When our robot thumb pinches something against the index finger, this soft piece does the gripping, with about 8 N, on parts that may be oily.

It sits on the thumb's last link. From that link's hinge axis, the flat seat begins 5.9 mm out and 4.3 mm to the palm side, and rises 9° toward the nail. The link is 17.8 mm wide at the hinge and 16.9 mm at 19 mm, where a rounded end begins that closes at 25 mm. The pad should continue that outline.

The seat has a round socket, 3.2 mm wide and 2 mm deep, at 19.3 mm. It also has an open slot with cord ends, which must be covered but reachable for repair. The hinge bends up to 90°, and the space within 7.3 mm of its axis must stay free. The link below carries a pad too, 3.1 mm thick on a face 4.3 mm to the palm side, which ends 6 mm short of that axis. 50 a year, used indoors.

Oil and grip ask for NBR rubber. I press it in a mould that parts on the sloping seat: the link's outline only widens from the pulp up to that plane, so the pad comes out of the cavity easily.

The outside carries on the link's own outline and runs up the rounded end to within 1 mm of the tip. Over the flat part the rubber is 3 to 4 mm thick, enough to give round an edge.

The pad starts 6.2 mm from the hinge axis, and its lower end falls away over about 2.7 mm to make room when the joint bends fully.

A 3 mm stud, 1.5 mm long, drops into the socket. It places the pad and takes part of the shear, so a peelable adhesive can hold the rest and the slot beneath can be reached again.

CAD program (CadQuery, mm):

```python
"""Thumb tip pad."""

import math
import cadquery as cq

PIP_RADIUS, PIP_WIDTH = 7, 17.8
GAP = 0.3
PALM_FACE = -4.3
PAD_H = 3.1
KEY_H = 1
TIP, TIP_DOME, TIP_SEAM, TIP_CLAMP = 25, 6, 9, 13.5  # length, rounded end, slope of the pad seam, screw's place


def sin(degrees):
    return math.sin(math.radians(degrees))


def cos(degrees):
    return math.cos(math.radians(degrees))


back = PIP_RADIUS - 0.15
# Where a link's palm face comes clear of the hinge's barrel.
pad_edge = math.sqrt((PIP_RADIUS + GAP) ** 2 - PALM_FACE ** 2)


def oval(z, half, y0, y1, fullness, count=28):
    """A section between an ellipse (fullness 2) and a rectangle."""
    bend = lambda v: math.copysign(abs(v) ** (2 / fullness), v)
    turns = [360 * (k + 0.5) / count - 90 for k in range(count)]
    points = [
        cq.Vector(half * bend(cos(t)), (y0 + y1) / 2 + (y1 - y0) / 2 * bend(sin(t)), z)
        for t in turns
    ]
    edge = cq.Edge.makeSpline(points, periodic=True, parameters=list(range(count + 1)))
    return cq.Wire.assembleEdges([edge])


def tip_skin():
    """A fingertip with its pad. The pad's side runs up toward the nail."""
    half, top, pulp, straight = PIP_WIDTH / 2, back, PALM_FACE - PAD_H, TIP - TIP_DOME
    rows = [
        (straight * t, half - 0.45 * t, pulp + 1.8 * t ** 4, top - 0.5 * t ** 3)
        for t in (k / 7 for k in range(8))
    ]
    _, w, y0, y1 = rows[-1]
    rows += [
        (
            straight + TIP_DOME * sin(a),
            w * cos(a) ** 0.8,
            1.2 + (y0 - 1.2) * cos(a) ** 1.25,
            1.2 + (y1 - 1.2) * cos(a),
        )
        for a in (18, 35, 50, 63, 74, 82)
    ]
    return cq.Workplane(obj=cq.Solid.makeLoft([oval(*row, 3.6) for row in rows]))


tip_seam = cq.Plane(
    origin=(0, PALM_FACE, pad_edge),
    xDir=(1, 0, 0),
    normal=(0, -cos(TIP_SEAM), sin(TIP_SEAM)),
)
tip_key = (TIP_CLAMP + 5.8 - pad_edge) / cos(TIP_SEAM)


def pad_side(start, end):
    """The side view to which the pad is trimmed: its lower end falls away to clear the pad on the link below when the joint bends fully. Its upper end lies past the tip and trims nothing."""
    y = PALM_FACE
    return (
        cq.Workplane("YZ")
        .moveTo(y - 0.6, start)
        .lineTo(5, start)
        .lineTo(5, end)
        .lineTo(y - 0.6, end)
        .sagittaArc((y - PAD_H - 0.4, end - 4), -0.45)
        .lineTo(y - PAD_H - 0.4, start + 4)
        .sagittaArc((y - 0.6, start), -0.45)
        .close()
    )


def make_thumb_tip_pad():
    link_side = cq.Workplane(tip_seam).center(0, 7.5).rect(30, 45).extrude(-15)
    side = pad_side(pad_edge + 0.3, TIP + 10).extrude(12, both=True)
    key = (
        cq.Workplane(tip_seam)
        .workplane(offset=0.3)
        .center(0, tip_key)
        .circle(3 / 2)
        .extrude(-(0.3 + KEY_H + 0.5))
    )
    return tip_skin().cut(link_side).intersect(side).union(key)


result = make_thumb_tip_pad()
```
